Design the shaft that works both front legs of a walking toy, at 70 rpm and up to 60 N mm. From the toothed face of an overload clutch as zero, its parts are: a clutch hub with a 3.92 mm bore from 0 to 5.5 mm right; a free-running gear with a 4.7 mm bore from 0 to 6 left; and behind the gear a spring of 5 mm inside diameter, fitted 8 mm long, that needs something to push 9.3 N against, with the housing 15.4 mm left. The plastic bearings, 3.6 mm in bore, lie 20.2 to 23.2 mm out on both sides, and from 23.4 mm out each end carries a crank, pressed on, with a bore 3.44 mm in diameter and 5.9 mm deep that has a flat 1.1 mm from the axis, toward the crank's pin; the two must go on 180 degrees apart and no other way. A forced leg can push with 178 N across the axis, 33 mm out. Volume: 100,000 a year.

The 178 N acts 9.65 mm outside the point where a crank begins, so the shaft bends there with 1.7 N m. The bearings fix the journals at 3.5 mm, and with a flat cut to 1.1 mm from the axis that comes to about 570 MPa. Soft wire would bend; hardened bolt steel holds.

At this volume I head it from 4.6 mm wire, which is also the barrel the gear runs on. The ends are drawn down and a 7 mm collar, 1.2 mm thick, is upset for the spring, with no bar turned to chips. From the barrel the shaft steps down to a knurled 4 mm seat for the clutch, then to the journal, so no part is forced over a larger size than its own. The shoulder at zero stops the clutch hub and so sets the spring. The two end flats face opposite ways, which fixes the cranks' angle. Zinc keeps rust off.

The part in CadQuery (millimetres):

```python
"""Crankshaft. Its two flats face opposite ways, so the cranks go on 180 degrees apart and no other way. Hardened, to bear a leg that is forced at dead centre."""

import cadquery as cq

LEAD = 0.3
CRANK_X = (23.4, 28, 30.2)
SHAFT_D, SHAFT_END, SHAFT_FLAT = 3.5, 29.2, 1.1  # the flat at each end lies so far from the axis, toward its crank's pin
BARREL_D, DOG_SEAT_D = 4.6, 4  # the shaft steps down from gear to dog to journal, so that no bore is forced over the dog's knurl
CLUTCH_HUB, DOG_LENGTH, COLLAR = -6, 5.5, 1.2
SPRING_FITTED = 8


def crankshaft_profile():
    """(radius, z): a journal, the collar that the spring bears on, the barrel, the dog's seat, and the other journal."""
    r, barrel, dog, seat_z = SHAFT_D / 2, BARREL_D / 2, DOG_SEAT_D / 2, CLUTCH_HUB - SPRING_FITTED
    collar = [(r, seat_z - COLLAR), (3.2, seat_z - COLLAR), (3.5, seat_z - COLLAR + 0.3), (3.5, seat_z - 0.3), (3.2, seat_z), (barrel, seat_z)]
    steps = [(barrel, 0), (dog, 0), (dog, DOG_LENGTH), (r, DOG_LENGTH + 1)]
    return [(0, -SHAFT_END), (r - LEAD, -SHAFT_END), (r, 0.5 - SHAFT_END), *collar, *steps, (r, SHAFT_END - 0.5), (r - LEAD, SHAFT_END), (0, SHAFT_END)]


result = cq.Workplane("XZ").polyline(crankshaft_profile()).close().revolve(360, (0, 0), (0, 1))

for side in (1, -1):
    flat = (
        cq.Workplane("XY", origin=(0, 0, side * CRANK_X[0]))
        .center(0, -side * (SHAFT_FLAT + BARREL_D) / 2)
        .rect(BARREL_D, BARREL_D - SHAFT_FLAT)
        .extrude(side * (SHAFT_END - CRANK_X[0]))
    )
    result = result.cut(flat)
```
